Each sprung plunger in a tool changer's arm needs a removable stop that lets it slide 12.5 mm, keeps it from turning and lets oil through to it; an arm has two, so 400 are made a year. Depths are from the arm's flat side face, where a hole, tapped M10 x 1 for its first 11.5 mm, runs square into the plunger's 20 mm bore, centred 24 deep; the plunger has a lengthwise slot facing the hole, 8 wide and 20.5 long over its round ends, with its floor 18 deep. In coolant mist and fine chips, the spring drives the plunger against the stop with 120 N, and a tool's push while the arm brakes twists the plunger with 1.1 N m (210 N, 5.3 mm off its axis).

A screw with a plain tip does the stopping, and a spanner takes it out when the plunger must come out. The tip is 7.8 mm across for the 8 mm slot and ends 17.5 mm deep. That leaves 0.5 mm to the slot's floor, so tightening the screw cannot clamp the plunger. The M10 x 1 thread ends at 11.3 mm, short of the plunger's bore at 14, and a 1.3 mm relief under the head lets it seat flat. Oil enters a 5 mm well in the head and runs through a 2.5 mm hole to the slot.

The twist bears on the tip about 7.8 mm from the plunger's axis: 1,100 / 7.8 = 141 N. Even at the tip's end this gives 141 x 6.2 / 46 = 19 MPa in bending, so C45 is strong enough unhardened; wear from the plunger's blows is to be tested. The screw is turned from 18 mm hexagon bar, which already has the spanner flats, and blackened.

The part in CadQuery (millimetres):

```python
"""Stop screw."""

import math

import cadquery as cq

ARM_W = 97
PLUNGER_Y = 24.5
STOP_AF = 18
STOP_HEAD = 8
STOP_WELL = 5
STOP_THREAD = 10
STOP_SPAN = (-11.3, -1.3)
STOP_TIP = 8
SLOT_FLOOR = 6
DUCT_D = 2.5


def land(d, start, end, first=0.0, last=0.0):
    """One diameter with a chamfer at each end; negative chamfers open a bore."""
    return [(d - 2 * first, start)] * bool(first) + [(d, start + abs(first)), (d, end - abs(last))] + [(d - 2 * last, end)] * bool(last)


STOP_L = ARM_W / 2 - PLUNGER_Y - SLOT_FLOOR - 0.5
STOP_SCREW = land(STOP_TIP - 0.2, -STOP_L, STOP_SPAN[0], 0.5) + land(STOP_THREAD, *STOP_SPAN, 0.7) + land(STOP_THREAD - 1.5, STOP_SPAN[1], 0)
STOP_CROWN = land(STOP_AF + 3, 0, STOP_HEAD, 0, 1.8)


def turned(outside):
    """The solid revolved from a turned outline."""
    points = [(0, outside[0][1])] + [(d / 2, z) for d, z in outside] + [(0, outside[-1][1])]
    return cq.Workplane("XZ").polyline(points).close().revolve(360, (0, 0, 0), (0, 1, 0))


result = (
    cq.Workplane("XY")
    .polygon(6, STOP_AF / math.cos(math.pi / 6))
    .extrude(STOP_HEAD)
    .intersect(turned(STOP_CROWN))
    .union(turned(STOP_SCREW))
    .faces(">Z")
    .workplane(origin=(0, 0, 0))
    .cboreHole(DUCT_D, STOP_WELL, STOP_WELL)  # oil way to the plunger
)
```
